We need a cover for the cooling fan at the back of a pump motor. It guards the fan and leads its air forward along the frame's fins. Datum: the mounting ears' rear faces, z = 0, positive backward; all sizes from the shaft axis.

- Ears: four, with M4 threads at 104 mm radius, 45° to the vertical, reaching 109.5 mm radius.
- Fins: they end at about z −10. Their tips form a square with bulging sides, 198 mm across.
- Fan: 156 mm across, z 15 to 55.
- Shaft end: z 44, with a slot for a screwdriver, which must reach it with the cover on.

A 12 mm test finger must not touch the fan, and the cover may come off only with a tool. It stands in an open shed at up to 40 °C and gets splashed. Room: 160 mm below the axis, 165 mm to each side, 130 mm behind the ears. 5,000 a year.

Air only cools the fins if it is kept between them. The cowl therefore follows their bulging square outline with about 1.5 mm to spare, and laps their ends by about 10 mm.

The back is a grille of 121 square holes, 7.5 mm wide on a 10 mm pitch. A 12 mm finger can't enter, and 121 × 53 mm² at their narrow ends still leaves about 6,400 mm² for air. One hole lies exactly on the axis, and a screwdriver passes through it to the shaft's slot, 31 mm in from the outer face.

The four screws sit at the bottom of wells in the rear corners. Each well has a 3 mm floor that rests on an ear, so the screws stay short and a driver reaches them straight from behind.

It carries no load beyond its own weight and knocks. Polypropylene is tough, doesn't rust and is cheap to injection mould at this volume. Walls are about 3 mm, and wells and grille taper so that the part leaves the tool.

The model, in CadQuery:

```python
"""Cowl. Here z = 0 is its front edge, and the ears' rear faces, the brief's datum, are at z = 21."""

import math

import cadquery as cq

CASING_BACK = 82
BRACKET_L = 50
FRAME_L = 252
TIE_LUG_T = 7
COWL_Z, COWL_WALL, COWL_CORNER = 370, 3, (0.906, 0.661)  # corner as a share of the half width
COWL_ROWS = [(0, 103.1), (9, 103.5), (74, 102.3), (96, 72)]  # z, half width
GRILLE_R, GRILLE_HOLE, GRILLE_PITCH = 63, 7.5, 10
CORNERS, COWL_NOTCH_R = (45, 135, 225, 315), 113
COWL_SCREW_R = 104
WELL_R = 5.5
WELL_WALL = 2
BRACKET_Z = CASING_BACK
FRAME_Z = BRACKET_Z + BRACKET_L
SHIELD_Z = FRAME_Z + FRAME_L


def around(r, z=0):
    return cq.Workplane("XY", origin=(0, 0, z)).polarArray(r, CORNERS[0], 360, len(CORNERS))


def cowl_body(rows):
    sections = []
    for z, half in rows:
        a, b = (share * half for share in COWL_CORNER)
        sections.append(
            cq.Workplane("XY", origin=(0, 0, z))
            .moveTo(a, -b)
            .threePointArc((half, 0), (a, b))
            .lineTo(b, a)
            .threePointArc((0, half), (-b, a))
            .lineTo(-a, b)
            .threePointArc((-half, 0), (-a, -b))
            .lineTo(-b, -a)
            .threePointArc((0, -half), (b, -a))
            .close()
            .val()
        )
    return cq.Workplane(obj=cq.Solid.makeLoft(sections, True))


EAR_Z = SHIELD_Z + TIE_LUG_T - COWL_Z
COWL_ROOM = [(0, 100.6), (72.5, 99.3), (COWL_ROWS[-1][0] - COWL_WALL, 71)]


def cowl_wells(floor=EAR_Z + COWL_WALL, r=WELL_R):
    """The wells of the four screws, which open in the rear corners"""
    height = 70
    sections = [
        cq.Workplane("XY", origin=(0, 0, z))
        .moveTo(0, w)
        .threePointArc((-w, 0), (0, -w))
        .lineTo(w + 1, -w)
        .lineTo(w + 1, w)
        .close()
        .val()
        for z, w in [(0, r), (height, r + height * math.tan(math.radians(0.5)))]
    ]
    well = cq.Solid.makeLoft(sections, True)
    return around(COWL_SCREW_R, floor).eachpoint(lambda loc: well.moved(loc), True)


def cowl_notches():
    height = 15
    spread = 2 * height * math.tan(math.radians(1))
    notch = (
        cq.Workplane("XY")
        .rect(8, 13)
        .workplane(offset=height)
        .rect(8 + spread, 13 + spread)
        .loft(ruled=True)
        .val()
    )
    return around(COWL_NOTCH_R, 69).eachpoint(lambda loc: notch.moved(loc), True)


steps = [GRILLE_PITCH * k for k in range(-6, 7)]  # a screwdriver reaches the shaft through the middle hole
grille = (
    cq.Workplane("XY", origin=(0, 0, COWL_ROWS[-1][0]))
    .pushPoints([(x, y) for x in steps for y in steps if x * x + y * y < GRILLE_R**2])
    .rect(GRILLE_HOLE, GRILLE_HOLE)
    .extrude(-(COWL_WALL + 1), taper=2)
)
screw_holes = around(COWL_SCREW_R, EAR_Z).circle(2.5).extrude(COWL_WALL, both=True)

result = (
    cowl_body(COWL_ROWS)
    .cut(cowl_body(COWL_ROOM).cut(cowl_wells(EAR_Z, WELL_R + WELL_WALL)))
    .cut(cowl_wells())
    .cut(cowl_notches())
    .cut(screw_holes)
    .cut(grille)
)
```
